- This is the core inside the root of a drone's folding arm. The arm turns on it, and it stops the lock from crushing the tube.
- Tube: 20 wide, 30 high, wall 1, inner corners R1. Datum is the pivot axis, x outward. The tube starts at x -8 and its bore is free to x 75.
- Pivot: an upright ground stainless sleeve, 5.95 across. The tube is open 13 mm round it, top and bottom, and a steel shim of 6 x 12 lies on the core at each face.
- Lock: an upright 4 mm stud at x 45.
- Springs press the shims together with 590 N all the time. The rotors lift with 21 N at x 190.
- Two sets of leads pass along the tube, one each side. Each ends in a fixed plug of 5.2 x 10.2.
- No money for a mould. 300 a year.

Two plugs have to get past an upright core, which makes the section an I. It is 17.8 x 27.8 to slide into the 18 x 28 bore with glue. A 6 mm web leaves a channel of 5.9 x 20 on each side, so a 5.2 mm plug passes.

The two flanges are 3.9 mm thick and carry the 6 mm pivot bore. That bore is as wide as the web and would leave no wall there, so I open the web for 8 mm round the pivot. The shims reach past this window on to the web. If the flange spread nothing, 590 N would press there with about 28 MPa.

The lock hole is 4.2 mm, and the core runs 8 mm past it to support the tube on both sides.

Glass-filled nylon runs dry on the ground sleeve and holds the spring load. At 300 a year without a mould, it is milled from both sides, then drilled and reamed in a jig so that both holes stand square.

The model, in FreeCAD:

```python
"""Rear insert."""

import FreeCAD as App
import Part
from FreeCAD import Vector

SIDES = (1, -1)

ARM_W = 20
ARM_H = 30
ARM_WALL = 1
REAR = {"pivot": (43, 98), "angle": 35, "tail": 10, "lock": 45, "reach": 190, "fold": 109, "over": 1}
PIVOT_D = 6
LOCK_HOLE = 4.2
INSERT_PLAY, INSERT_WEB, INSERT_PAST, INSERT_EDGE = 0.2, 6, 8, 0.6
INSERT_WINDOW = (8, 2.2)  # the web is open round the pivot, which bears in the two flanges: length, corner
CHANNEL_H = 20  # a wire channel on each side of the insert, 6 wide and 5.5 at the rubber grommet on the tube's inner end, passes a speed controller's XT30 plug (5.2 x 10.2)
GROMMET_T = 2
arm = REAR

wide, high = (size - 2 * ARM_WALL - INSERT_PLAY for size in (ARM_W, ARM_H))
start = GROMMET_T - arm["tail"]
length = arm["tail"] - GROMMET_T + arm["lock"] + INSERT_PAST

body = Part.makeBox(length, wide, high, Vector(start, -wide / 2, -high / 2))
body = body.makeChamfer(INSERT_EDGE, [e for e in body.Edges if e.BoundBox.XLength > 1])
for side in SIDES:
    y = side * (wide + INSERT_WEB) / 2 - wide / 2
    body = body.cut(Part.makeBox(length, wide, CHANNEL_H, Vector(start, y, -CHANNEL_H / 2)))

window = Part.makeBox(
    INSERT_WINDOW[0], 2 * INSERT_WEB, CHANNEL_H,
    Vector(-INSERT_WINDOW[0] / 2, -INSERT_WEB, -CHANNEL_H / 2),
)
window = window.makeFillet(INSERT_WINDOW[1], [e for e in window.Edges if e.BoundBox.YLength > 1])
body = body.cut(window).removeSplitter()

body = body.cut(Part.makeCylinder(PIVOT_D / 2, ARM_H, Vector(0, 0, -ARM_H / 2)))
body = body.cut(Part.makeCylinder(LOCK_HOLE / 2, ARM_H, Vector(arm["lock"], 0, -ARM_H / 2)))

result = body.removeSplitter()
Part.show(result)
```
